A mobile robot of about 1,700 kg carries its battery in a bay between two wheeled end frames. This part is the wall between the bay and an end frame. Two are needed a year.

Heights are from the floor, widths from the robot's centre line.
- Square posts stand at both sides, their inner faces at ±350 mm, from 115 to 490 mm high.
- On the outside, two 12 mm side plates of the end frame join it at ±136 to ±148 mm, from 150 to 478 mm high. Their 12 mm top plate ends at 490.
- Two 10 mm jack brackets join it on the same side, at ±324 to ±334 mm, 125 to 305 mm high, with up to 5.7 kN on one of them.
- On the bay side, a ledge 10 mm thick runs along the lower edge at 115 mm and takes half of a 450 kg battery.
- Two lengthwise rails meet it at ±122 to ±162 mm, 440 to 490 mm high.
- The robot's aluminium base plate lies on its top edge at 490 mm and is not fixed to it.
- The end frame passes 8.5 kN of vertical load through it.
- Power cables and hoses cross at about 410 mm high, within 40 mm of the centre. The battery's lid reaches 378 mm.

Everything that is fixed to this wall is steel and gets welded, so it is a flat S235 plate, laser-cut and painted with the frame. It fills the space between the posts, 700 mm wide, and runs the full height from 115 to 490 mm. Ledge, side plates, top plate, jack brackets and rails can all be welded straight to it.

Shear does not set the thickness: 8.5 kN along two joints 328 mm high in 10 mm plate is 8,500 / (2 x 328 x 10) = 1.3 MPa. I choose 10 mm so that the plate is close to the 12 mm side plates it is welded to.

The cables get one slot, 140 x 50 mm, centred 410 mm above the floor. Its lower edge at 385 mm clears the battery lid by 7 mm, and its ends at ±70 mm stay well inside the rails. The ends are rounded to 24 mm, so no sharp corner is left in the outline of a loaded plate. The laser leaves the slot's two rims sharp, and sharp rims can chafe through the power cables, which cross here without a bush. Both are therefore rounded to a radius of 2 mm all the way round, before the plate is welded in and painted. This widens the slot to 144 x 54 mm at the plate's faces, where its lower edge is still 5 mm above the battery lid.

CAD program (CadQuery, mm):

```python
"""Bulkhead, drawn lying flat: x is the width from the robot's centre line, y the height above the floor and z the thickness."""

import cadquery as cq

FRAME_LOW = 115
FRAME_TOP = 490
BAY_Y = 350
BULKHEAD_T = 10

slot = (
    cq.Workplane("XY", origin=(0, 385, 0))
    .box(140, 50, BULKHEAD_T, centered=(True, False, False))
    .edges("|Z")
    .fillet(24)
)

result = (
    cq.Workplane("XY", origin=(0, FRAME_LOW, 0))
    .box(2 * BAY_Y, FRAME_TOP - FRAME_LOW, BULKHEAD_T, centered=(True, False, False))
    .cut(slot)
    # Both rims of the slot are rounded, so that they do not chafe the power cables
    .faces("|Z")
    .edges(cq.selectors.BoxSelector((-71, 384, -1), (71, 436, BULKHEAD_T + 1)))
    .fillet(2)
)
```
